The left shoulder of a humanoid robot needs a cover over its roll drive and over the arm opening in the chest. Datum: where the fore-and-aft roll axis crosses the sideways pitch axis; mm.

- It rides on a metal cradle that pitches from 60° back to 170° forward. The cradle's plate lies 44 to 59 inward, from 34.5 in front to 29 behind. Its flat top is 29 up, with two M3 threads 48 inward, 14 in front and 10 behind.
- The roll drive lies on the roll axis; its flange is Ø92.
- The chest's opening, about 115 across, ends 52 inward. The cap must close it without rubbing.
- The upper arm's cover rolls round the drive. It has a slot from 42.5 in front to 35.5 behind, and the cap must stay inside it, or inward of the cover, which comes up to 49 inward next to the chest's opening. The cover rolls 130° outward; the slot's outer end then passes over the cap, 58 from the roll axis.
- The cap is fitted from above, after the arm.
- It carries only a touch of the hand. 100 a year, in full view.

A rounded roof, a disc and a hollow for the drum in one small part would need a complicated mould. At 100 a year it is sintered from PA12 powder and painted.

The disc closes the upper part of the chest's opening and a strip at each side; the rest is left to an apron below the cradle's plate. The disc has a 57 mm radius and is 2 mm thick, and it stands 1 mm outside the opening's edge, so it can turn with the cradle. Its lower part is cut away round the cradle's plate, which lets the cap drop in from above. By itself the disc would leave the chest open, about 25 mm high below the plate, and 12.5 mm wide in front of it if the cut-away began at 47 mm. With the arm raised sideways a finger could get in there, and the disc's edges could shear it as they turn past the chest.

So the cut-away begins 35 mm in front. The gap below the plate needs a second sintered piece, the apron, because a cap that reached under the plate couldn't drop in from above. The apron is asked of the cradle's designer, and the robot mustn't run without it. It reaches from 34.5 mm in front to 29 mm behind, and from the plate's underside, 29 mm down, to the disc's rim. It has the disc's radius and thickness, but is thinned to 1 mm, 50 to 51 inward, from 40 mm down, where the arm's cover comes close. Its foot, 5 mm thick, 44 to 59 inward like the plate and from 30 mm in front to 17 mm behind, is glued to the plate's underside with epoxy before the arm goes on; the foot's top is roughened for this and left unpainted. The plate has two M3 threads there too, but they lie 48 inward: screw heads of 5.5 mm would reach 50.75 and cut through the apron. Gaps of 0.4 to 0.5 mm stay between the cap and the plate and between the cap and the apron, and holes about 4.5 mm wide at the plate's rounded rear corners. These are too narrow for a finger.

The roof runs from 42 mm in front to 32 mm behind, inside the upper arm's slot. Underneath, it is hollowed to a radius of 47 mm, 1 mm clear of the drive's flange. The material over the hollow is left solid.

At the inner end the roof comes down to the cradle's flat top. There 5 mm of plastic lies under each M3 head, and wells 6.2 mm wide let the screws and the key in from above. They reach 51.1 inward, so they also run out through the disc, and a rubber plug closes each one once the screws are in. It is 25 mm long, tapers from 6.5 to 5.5 mm, and ends about flush with the roof. At the disc's inner face the well narrows to 4.3 mm, so the plug can't slip out toward the chest.

CAD program (build123d, mm):

```python
"""Left shoulder cap."""

import math
from bisect import bisect
from functools import cache
from itertools import accumulate
from types import SimpleNamespace as Sizes
from build123d import *

ARM_X = 211
CLEAR = {2: 2.4, 2.5: 2.9, 3: 3.4, 4: 4.5, 5: 5.5, 6: 6.6, 8: 9, 10: 11}
SINK = {2: 4.3, 3: 6.2, 4: 7.5, 5: 9.5, 10: 17}
FORM_DRAFT = 0.05  # slope of the torso's sides


def rotary_sizes(**given):
    s = Sizes(**{"output": given["size"], "bearing_size": given["size"], "nose": given["od"], **given})
    s.bearing_end = HUB_FLANGE + s.bearing[2]
    s.cup_face = s.bearing_end + CLAMP_RING
    s.spline_face = s.cup_face + s.cup
    s.spline_end = s.spline_face + s.spline_w
    s.rotor_seat = s.spline_end + 1.3
    s.stack_face = s.spline_end + 8
    s.plate_face = s.stack_face + s.stack + 4.2
    s.board_face = s.plate_face + 13
    s.length = s.board_face + 7.6
    s.flange_end = NOSE + s.flange_t
    s.gear_line, s.motor_line = s.spline_face - 7, s.spline_end + 4
    s.leads = max(s.stator / 2 - 5.6, 22.4)
    s.outputs = circle_of(s.out_pcd, 6)
    s.mounts = circle_of(s.mount_pcd, s.mount_n, s.mount_first)
    s.cup_screws = circle_of(s.cup_pcd, s.cup_n, 180 / s.cup_n)
    s.ties = circle_of(s.tie_pcd, 6, 30)
    s.output_dowel, s.mount_dowel, s.spline_dowel = polar(s.out_pcd / 2, 30), polar(s.mount_pcd / 2, s.dowel_at), (s.tie_pcd / 2, 0)
    return s


def polar(radius, angle, centre=(0, 0)):
    return centre[0] + radius * math.cos(math.radians(angle)), centre[1] + radius * math.sin(math.radians(angle))


def circle_of(pcd, count, first=0, centre=(0, 0)):
    return [polar(pcd / 2, first + 360 * k / count, centre) for k in range(count)]


HUB_FLANGE = 6.5
CLAMP_RING = 2
NOSE = 4.5
ROTARY_SIZES = {
    17: dict(size=17, od=66, flange=80, flange_t=4, mount_pcd=73, mount_n=6, mount_first=0, dowel_at=90, mount_m=3, bearing=(30, 55, 10), hub=44, out_pcd=36, out_m=4, nut=57, cup=12, teeth=43.2, spline=60, spline_w=6.5,
             cup_pcd=23, cup_n=6, cup_m=4, tie_pcd=54, tie_m=3, tie_l=40, stator=46, gap=33, rotor_bore=24, stack=10, rated=24, peak=54, brake=0.6, bearing_grams=(52, 68), grams=(70, 32, 42, 75, 26)),
    20: dict(size=20, od=78, flange=92, flange_t=4, mount_pcd=85, mount_n=8, mount_first=22.5, dowel_at=0, mount_m=3, bearing=(40, 65, 10), hub=54, out_pcd=46, out_m=4, nut=67, cup=13, teeth=50.8, spline=70, spline_w=7.5,
             cup_pcd=27, cup_n=8, cup_m=4, tie_pcd=63, tie_m=3, tie_l=45, stator=56, gap=40, rotor_bore=30, stack=14, rated=40, peak=82, brake=0.6, bearing_grams=(67, 93), grams=(105, 45, 70, 150, 52)),
    25: dict(size=25, od=94, flange=118, flange_t=5, mount_pcd=110, mount_n=12, mount_first=0, dowel_at=15, mount_m=4, bearing=(50, 80, 13), hub=66, out_pcd=57, out_m=5, nut=82, cup=24, teeth=63.5, spline=85, spline_w=10,
             cup_pcd=32, cup_n=8, cup_m=5, tie_pcd=76, tie_m=4, tie_l=50, stator=68, gap=49, rotor_bore=38, stack=18, rated=87, peak=157, brake=1, bearing_grams=(120, 160), grams=(190, 90, 135, 270, 95)),
}
ROTARY = {size: rotary_sizes(**given) for size, given in ROTARY_SIZES.items()}
TORSO_END = 159
CAP_SCREWS = ((-48, -14), (-48, 10))
TORSO = ((1005, -108, 108, -80, 78, 3.2), (1030, -120, 120, -94, 90, 3.3), (1056, -124, 124, -99, 95, 3.4), (1130, -126, 126, -102, 99, 3.4), (1210, -131, 131, -103, 101, 3.3), (1276, -138, 138, -103, 101, 3.1),
         (1309, -144, 144, -102, 100, 2.9), (1326, -154, 154, -101, 99, 2.7), (1343, -170, 170, -99, 97, 2.5), (1387, -185, 185, -93, 92, 2.4), (1420, -179, 179, -84, 85, 2.3), (1448, -162, 162, -73, 75, 2.2),
         (1460, -134, 134, -67, 69, 2.1), (1471, -103, 103, -61, 64, 2.1), (1487, -73, 73, -55, 58, 2.1), (1504, -59, 59, -52, 55, 2), (1520, -54, 54, -52, 54, 2), (1548, -55, 55, -56, 56, 2))
SHOULDER_CAP = ((-56, -42, 32, -20, 64, 5), (-30, -42, 32, -20, 59, 5), (-5, -42, 32, -20, 54, 5), (14, -42, 32, -20, 48, 5))  # along x: x, y0, y1, z0, z1, fullness
ADD = Mode.ADD
CUT = Mode.SUBTRACT
PLANES = {"x": Plane.YZ, "y": Plane.XZ, "z": Plane.XY}
WAYS = {"+x": (1, 0, 0), "-x": (-1, 0, 0), "+y": (0, 1, 0), "-y": (0, -1, 0), "+z": (0, 0, 1), "-z": (0, 0, -1)}


def closed(corners):
    """A face from corners (way in, middle of the arc or None, way out), joined by lines."""
    edges = []
    for (start, middle, end), following in zip(corners, corners[1:] + corners[:1]):
        if middle is not None:
            edges.append(Edge.make_three_point_arc(start, middle, end))
        if (following[0] - end).length > 1e-6:
            edges.append(Edge.make_line(end, following[0]))
    return Face(Wire(edges))


def figure(*points):
    """A polygon; a third number rounds that corner."""
    spots, corners = [Vector(p[0], p[1]) for p in points], []
    for k, p in enumerate(points):
        here = spots[k]
        if len(p) == 2 or not p[2]:
            corners.append((here, None, here))
            continue
        a, b = (spots[k - 1] - here).normalized(), (spots[(k + 1) % len(spots)] - here).normalized()
        half = math.acos(a.dot(b)) / 2
        corners.append((here + a * (p[2] / math.tan(half)), here + (a + b).normalized() * (p[2] / math.sin(half) - p[2]), here + b * (p[2] / math.tan(half))))
    return closed(corners)


def belt(*wheels):
    """The outline that a belt takes anticlockwise round circles (u, v, radius); a negative radius is a hollow, 0 a corner."""
    headings = [math.atan2(b[1] - a[1], b[0] - a[0]) - math.asin((b[2] - a[2]) / math.dist(a[:2], b[:2])) for a, b in zip(wheels, wheels[1:] + wheels[:1])]
    corners = []
    for k, (u, v, r) in enumerate(wheels):
        start, end = headings[k - 1], headings[k]
        sweep = (end - start) % math.tau if r > 0 else -((start - end) % math.tau)
        on = [Vector(u + r * math.sin(t), v - r * math.cos(t)) for t in (start, start + sweep / 2, end)]
        corners.append((on[0], on[1] if r else None, on[2]))
    return closed(corners)


def disc(radius, u=0, v=0):
    return Face(Wire.make_circle(radius, Plane((u, v, 0))))


def oblong(u0, u1, v0, v1, radius=0):
    return figure((u0, v0, radius), (u1, v0, radius), (u1, v1, radius), (u0, v1, radius))


def slab(axis, start, end, sketch):
    """The sketch (y, z along x; x, z along y; x, y along z) drawn out between two places on the axis."""
    way = Vector(WAYS["+" + axis])
    return Solid.extrude((PLANES[axis] * sketch).translate(way * start), way * (end - start))


def prism(axis, start, end, sketch, mode=ADD):
    way = Vector(WAYS["+" + axis])
    extrude((PLANES[axis] * sketch).translate(way * start), amount=end - start, dir=way, mode=mode)


def spot(axis, level, u, v):
    return {"x": (level, u, v), "y": (u, level, v), "z": (u, v, level)}[axis]


def holes(way, level, places, *steps):
    """Holes that go in along `way` from the face at `level`; each step is (diameter, depth from that face)."""
    add([Solid.make_cylinder(d / 2, depth, Plane(spot(way[1], level, *p), z_dir=WAYS[way])) for p in places for d, depth in steps], mode=CUT)


def section(row, draft=0, count=28):
    """Points at even steps round a row (z, x0, x1, y0, y1, n), from the middle of its back; n: 2 an ellipse, 3 full, 5 nearly square. `draft` slopes its sides away from the seam."""
    z, x0, x1, y0, y1, n = row
    turns = [math.tau * k / 720 for k in range(721)]
    reach = [(abs(math.sin(t)) ** n + abs(math.cos(t)) ** n) ** (-1 / n) for t in turns]
    fine = [((x0 + x1) / 2 - (x1 - x0) / 2 * r * math.sin(t), (y0 + y1) / 2 + (y1 - y0) / 2 * r * math.cos(t)) for t, r in zip(turns, reach)]
    fine = [(x * (1 - draft * abs(y) / x1), y) for x, y in fine] if draft else fine
    run = [0, *accumulate(math.dist(a, b) for a, b in zip(fine, fine[1:]))]
    found = [(bisect(run, s := run[-1] * k / count) - 1, s) for k in range(count)]
    return [Vector(*(a + (b - a) * (s - run[i]) / (run[i + 1] - run[i]) for a, b in zip(fine[i], fine[i + 1])), z) for i, s in found]


def even(rows, pace):
    """Rows at even steps, on curves that pass through the given ones and never overshoot them."""
    steps = [math.hypot(b[0] - a[0], max(abs(v - u) for u, v in zip(a[1:5], b[1:5]))) for a, b in zip(rows, rows[1:])]
    rates = [[(v - u) / h for u, v in zip(a, b)] for a, b, h in zip(rows, rows[1:], steps)]
    slopes = [rates[0], *([2 * p * q / (p + q) if p * q > 0 else 0 for p, q in zip(a, b)] for a, b in zip(rates, rates[1:])), rates[-1]]
    out, count = [], max(round(sum(steps) / pace), 8)
    for i in range(count):
        s, k = i * sum(steps) / (count - 1), 0
        while k < len(steps) - 1 and s > steps[k]:
            s, k = s - steps[k], k + 1
        t, h = s / steps[k], steps[k]
        out.append([(1 + 2 * t) * (1 - t) ** 2 * a + t * (1 - t) ** 2 * h * p + t * t * (3 - 2 * t) * b + t * t * (t - 1) * h * q for a, b, p, q in zip(rows[k], rows[k + 1], slopes[k], slopes[k + 1])])
    return out


@cache
def skin(rows, wall=0, pace=18):
    """A smooth solid through rows (z, x0, x1, y0, y1, n), or the room that lies `wall` inside it."""
    grid, wires = [section(row, FORM_DRAFT * (rows is TORSO)) for row in even(rows, pace)], []
    for i, ring in enumerate(grid):
        below, above = grid[max(i - 1, 0)], grid[min(i + 1, len(grid) - 1)]
        points = [p - (ring[(k + 1) % len(ring)] - ring[k - 1]).cross(above[k] - below[k]).normalized() * wall for k, p in enumerate(ring)]
        if i in (0, len(grid) - 1):
            points = [Vector(p.X, p.Y, sum(q.Z for q in points) / len(points)) for p in points]
        wires.append(Wire([Edge.make_spline(points, periodic=True, parameters=list(range(len(points) + 1)))]))
    return Solid.make_loft(wires)


MEDIUM = ROTARY[20]


@cache
def make_left_shoulder_cap():
    """It closes the upper part of the chest's arm opening and roofs the roll drive; the origin is where the shoulder's axes cross."""
    start = TORSO_END + 1 - ARM_X
    with BuildPart() as cap:
        add(Plane.YZ * skin(SHOULDER_CAP, 0, 12) & slab("z", 29, 80, oblong(start, 8, -60, 60)))
        prism("x", start, start + 2, disc(57, 0, 1))
        prism("x", start, start + 2, oblong(-35, 29.4, -70, 29), CUT)  # it drops in over the cradle's plate
        prism("y", -60, 60, disc(MEDIUM.flange / 2 + 1), CUT)
        holes("+z", 29, CAP_SCREWS, (CLEAR[3], 5))
        for x, y in CAP_SCREWS:
            prism("z", 34, 80, belt((x, y, SINK[3] / 2), (start, y, 2)), CUT)  # narrower at the disc, to keep the plug in
    return cap.part


result = make_left_shoulder_cap()
```
